A welding robot's forearm, 100 a year. It sits far out, so weight counts.

Datum: its root face on the roll axis; x outward, y left.
- Root: flange 140 across with a 40 mm spigot, eight M6 on 128, tightened from the front.
- Wrist axis, along y, at x 364. The wrist is 74 wide and swings 135° up and down; its round nose, 74 across and 124 long, folds back with it.
- Wrist reducer: on the left at y 52, body 60, twelve M3 on 71. Journal piece: on the right at y −52, spigot 50, four M4 on 61.
- Wrist motor: lies across at x 171.5, 40 square, and slides a few millimetres along x to tighten a belt on the left. Its plate sits on the left at y 52, four M4, 32 apart along x and 71 along z.
- A cover on each side, M4 at x 121, z ±42 and x 289, z ±38.
- Cable coupling: on the right at y −52, one M4 at x 269, z 13.
- Gauge that sets the wrist's zero: a 5 mm pin, 5 deep, from above at x 364, y 46.

Two 7 mm cables come through the root. Beyond the wrist hang 11 kg.

This wants to be light and stiff with rooms inside, so it is sand cast in A356 round one core. About 70 N·m of weight at the root gives only 2 MPa in the neck.

The root flange is 12 mm thick. Four ribs run from it to a hollow neck, 84 mm across with 8 mm walls. Between the ribs, spot faces leave the eight screw heads a flat seat.

Ahead of the neck the body widens to 104 mm across the cheeks. A window 118 by 62 mm goes right through for the motor, with room to slide it.

Then comes the fork. Its slot is 77 mm wide, 1.5 mm clear on each side of the wrist. It reaches 110 mm behind the wrist axis, because the nose, folded back to 135°, cuts in about 103 mm. Both cheeks are faced flat, so reducer, journal, motor plate and covers all sit on two planes. The rim narrows toward the wrist.

CAD program (CadQuery, mm):

```python
"""Forearm. The root face lies at x = 201 here, so x is 201 more than in the brief; y and z are the same. J5 is the wrist axis."""

import math
import cadquery as cq
from cadquery.selectors import NearestToPointSelector

PITCH = {3: 0.5, 4: 0.7, 5: 0.8, 6: 1, 8: 1.25, 10: 1.5, 12: 1.75, 16: 2, 20: 2.5}
TAP_DRILL = {3: 2.5, 4: 3.3, 5: 4.2, 6: 5, 8: 6.8, 10: 8.5, 12: 10.2, 16: 14, 20: 17.5}
CLEARANCE = {3: 3.4, 4: 4.5, 5: 5.5, 6: 6.6, 8: 9, 10: 11, 12: 13.5, 16: 17.5}
LEAD_IN = 0.5
DRAFT = 1.5
FOREARM = 565
ZERO_D, ZERO_DEPTH = 5, 5
J5_GEAR = dict(nose=60, pcd=71, n=12)
OUTPUT_PILOT = 3  # how deep an output sits in the link that it turns
J5_BELT = dict(pitch=5, small=22, large=24, length=500)  # HTD 5M
BARREL_D = 140
ROLL_X = 179
ROLL_T = 22
ROLL_SPIGOT = 40
ROLL_PCD = 128
ROOT_X = ROLL_X + ROLL_T
ROOT_T, NECK_D, RIB_T, RIB_END = 12, (84, 98), 12, 264
FORE_START, FORE_R, FORE_HALF_W = 332, (54, 48), 52
FORK_X, FORK_HALF_W = FOREARM - 110, 38.5
WINDOW_X, WINDOW_HALF_H, FORE_BORE, NECK_WALL = (322, 440), 31, 32, 8
BACK_FACE_D, BACK_FACE_R = 40, 77  # the spot faces between the ribs are cut from the rim
COVER_SCREWS = ((322, 42), (490, 38))
J5_MOTOR_X = FOREARM - (J5_BELT["length"] - J5_BELT["pitch"] * (J5_BELT["small"] + J5_BELT["large"]) / 2) / 2
J5_PLATE_SCREWS = (32, 71)
TRUNNION_SEAT = 50
TRUNNION_PCD = 61
COUPLING_AT = (470, 0)
COUPLING_TAB = (13, 2)


def oblong(plane, us, vs, radius=0):
    """A rectangle on a workplane, with rounded corners if a radius is given."""
    width, height = us[1] - us[0] - 2 * radius, vs[1] - vs[0] - 2 * radius
    sketch = cq.Workplane(plane).center((us[0] + us[1]) / 2, (vs[0] + vs[1]) / 2).rect(width, height)
    return sketch.offset2D(radius) if radius else sketch


def turned(profile):
    """Revolves a profile of (x, diameter) about the x axis."""
    return cq.Workplane("XY").polyline([(x, d / 2) for x, d in profile]).close().revolve(360, (0, 0, 0), (1, 0, 0))


def tapped(mouths, m, depth):
    """Blind threads, drilled three pitches deeper."""
    drill = mouths.circle(TAP_DRILL[m] / 2).extrude(-(depth + 3 * PITCH[m]))
    return drill.union(mouths.circle(m / 2).extrude(-depth))


def seat(point, inward, d, depth):
    """A bore with a lead-in chamfer."""
    point, inward = cq.Vector(*point), cq.Vector(*inward)
    bore = cq.Workplane(obj=cq.Solid.makeCylinder(d / 2, depth, point, inward))
    return bore.union(cq.Workplane(obj=cq.Solid.makeCone(d / 2 + LEAD_IN, d / 2, LEAD_IN, point, inward)))


def forearm_body():
    """Ribbed flange, neck and fork. Parted at z = 0."""
    face = ROOT_X + ROOT_T

    # fork
    lean = math.asin((FORE_R[0] - FORE_R[1]) / (FOREARM - FORE_START))
    (u0, v0), (u1, v1) = [(x + r * math.sin(lean), r * math.cos(lean)) for x, r in zip((FORE_START, FOREARM), FORE_R)]
    fork = (
        cq.Workplane("XZ", origin=(0, FORE_HALF_W, 0))
        .moveTo(u0, -v0)
        .lineTo(u1, -v1)
        .threePointArc((FOREARM + FORE_R[1], 0), (u1, v1))
        .lineTo(u0, v0)
        .threePointArc((FORE_START - FORE_R[0], 0), (u0, -v0))
        .close()
        .extrude(2 * FORE_HALF_W)
    )
    gap = oblong("XY", (FORK_X, FOREARM + 2 * FORE_R[1]), (-FORK_HALF_W, FORK_HALF_W), 12).extrude(FORE_R[0], taper=-DRAFT)
    fork = fork.cut(gap).cut(gap.mirror("XY"))

    # flange and neck
    neck = (
        turned([(ROOT_X, 0), (ROOT_X, BARREL_D), (face + 1, BARREL_D), (face + 4, NECK_D[0]), (FORE_START, NECK_D[1]), (FORE_START, 0)])
        .edges(NearestToPointSelector((face + 4, 0, 0)))
        .fillet(8)
        .edges(NearestToPointSelector((face + 1, 0, 0)))
        .fillet(2)
    )

    # ribs
    rib = [(face - 2, BARREL_D / 2 - 2), (face + 14, BARREL_D / 2 - 2), (RIB_END, NECK_D[0] / 2)]
    side_ribs = (
        cq.Workplane("XY", origin=(0, 0, -RIB_T / 2))
        .polyline(rib + [(x, -y) for x, y in reversed(rib)])
        .close()
        .extrude(RIB_T)
        .edges("|Z")
        .filter(lambda e: abs(e.Center().x - (face + 14)) < 0.1)
        .fillet(8)
    )
    top_rib = oblong("XY", (face - 4, RIB_END + 6), (-RIB_T / 2 - 2, RIB_T / 2 + 2)).extrude(BARREL_D / 2, taper=DRAFT)
    around = (
        turned([
            (face + 2, BARREL_D - 4),
            (face + 14, BARREL_D - 4),
            (RIB_END, NECK_D[1] - 5),
            (RIB_END + 10, NECK_D[1] - 5),
            (RIB_END + 10, 2 * BARREL_D),
            (face + 2, 2 * BARREL_D),
        ])
        .edges(NearestToPointSelector((face + 14, 0, 0)))
        .fillet(8)
    )
    return fork.union(neck).union(side_ribs).union(top_rib).union(top_rib.mirror("XY")).cut(around)


def forearm_room():
    """The hollow neck, and the window that takes the J5 motor."""
    window = (
        oblong("XZ", WINDOW_X, (-WINDOW_HALF_H, WINDOW_HALF_H), 10)
        .extrude(2 * (FORE_HALF_W + 1))
        .translate((0, FORE_HALF_W + 1, 0))
    )
    start, inside = ROOT_X + ROOT_T + 6, NECK_D[0] - 2 * NECK_WALL
    hollow = (
        turned([
            (start, 0),
            (start, inside),
            (WINDOW_X[0] - 22, inside + 8),
            (WINDOW_X[0] + 4, 2 * WINDOW_HALF_H - 12),
            (WINDOW_X[0] + 4, 0),
        ])
        .edges(NearestToPointSelector((start, 0, 0)))
        .fillet(10)
        .edges(NearestToPointSelector((WINDOW_X[0] - 22, 0, 0)))
        .fillet(10)
    )
    bore = cq.Workplane("YZ", origin=(ROOT_X - 1, 0, 0)).circle(FORE_BORE / 2).extrude(start + 10 - ROOT_X)
    return window.union(hollow).union(bore)


part = forearm_body().cut(forearm_room())

# root face
root = cq.Workplane("YZ", origin=(ROOT_X, 0, 0))
back = cq.Workplane("YZ", origin=(ROOT_X + ROOT_T, 0, 0))
part = (
    part.cut(seat((ROOT_X, 0, 0), (1, 0, 0), ROLL_SPIGOT, OUTPUT_PILOT + 1))
    .cut(root.polarArray(ROLL_PCD / 2, 22.5, 360, 8).circle(CLEARANCE[6] / 2).extrude(ROOT_T))
    .cut(back.polarArray(BACK_FACE_R, 22.5, 360, 8).circle(BACK_FACE_D / 2).extrude(6))
)

# sides of the fork
gear_side = cq.Workplane(cq.Plane(origin=(0, FORE_HALF_W, 0), xDir=(1, 0, 0), normal=(0, 1, 0)))
trunnion_side = cq.Workplane("XZ", origin=(0, -FORE_HALF_W, 0))
cover_holes = [(x, side * z) for x, z in COVER_SCREWS for side in (-1, 1)]
seat_depth = FORE_HALF_W - FORK_HALF_W + 1
part = (
    part.cut(seat((FOREARM, FORE_HALF_W, 0), (0, -1, 0), J5_GEAR["nose"], seat_depth))
    .cut(seat((FOREARM, -FORE_HALF_W, 0), (0, 1, 0), TRUNNION_SEAT, seat_depth))
    .cut(tapped(gear_side.pushPoints(cover_holes), 4, 9))
    .cut(tapped(trunnion_side.pushPoints(cover_holes), 4, 9))
    .cut(tapped(gear_side.center(FOREARM, 0).polarArray(J5_GEAR["pcd"] / 2, 180 / J5_GEAR["n"], 360, J5_GEAR["n"]), 3, 8))
    .cut(tapped(trunnion_side.center(FOREARM, 0).polarArray(TRUNNION_PCD / 2, 45, 360, 4), 4, 9))
    .cut(tapped(gear_side.center(J5_MOTOR_X, 0).rarray(*J5_PLATE_SCREWS, 2, 2), 4, 9))
    .cut(tapped(trunnion_side.pushPoints([(COUPLING_AT[0], COUPLING_AT[1] + COUPLING_TAB[0])]), 4, 7.5))
)

# zero hole, which ends in the point of a 118 degree drill
zero_hole = (
    cq.Workplane("XZ", origin=(FOREARM, FORE_HALF_W - 6, FORE_R[1]))
    .polyline([
        (0, 2),
        (ZERO_D / 2, 2),
        (ZERO_D / 2, -ZERO_DEPTH),
        (0, -ZERO_DEPTH - ZERO_D / 2 / math.tan(math.radians(59))),
    ])
    .close()
    .revolve(360, (0, 0, 0), (0, 1, 0))
)

result = part.cut(zero_hole)
```
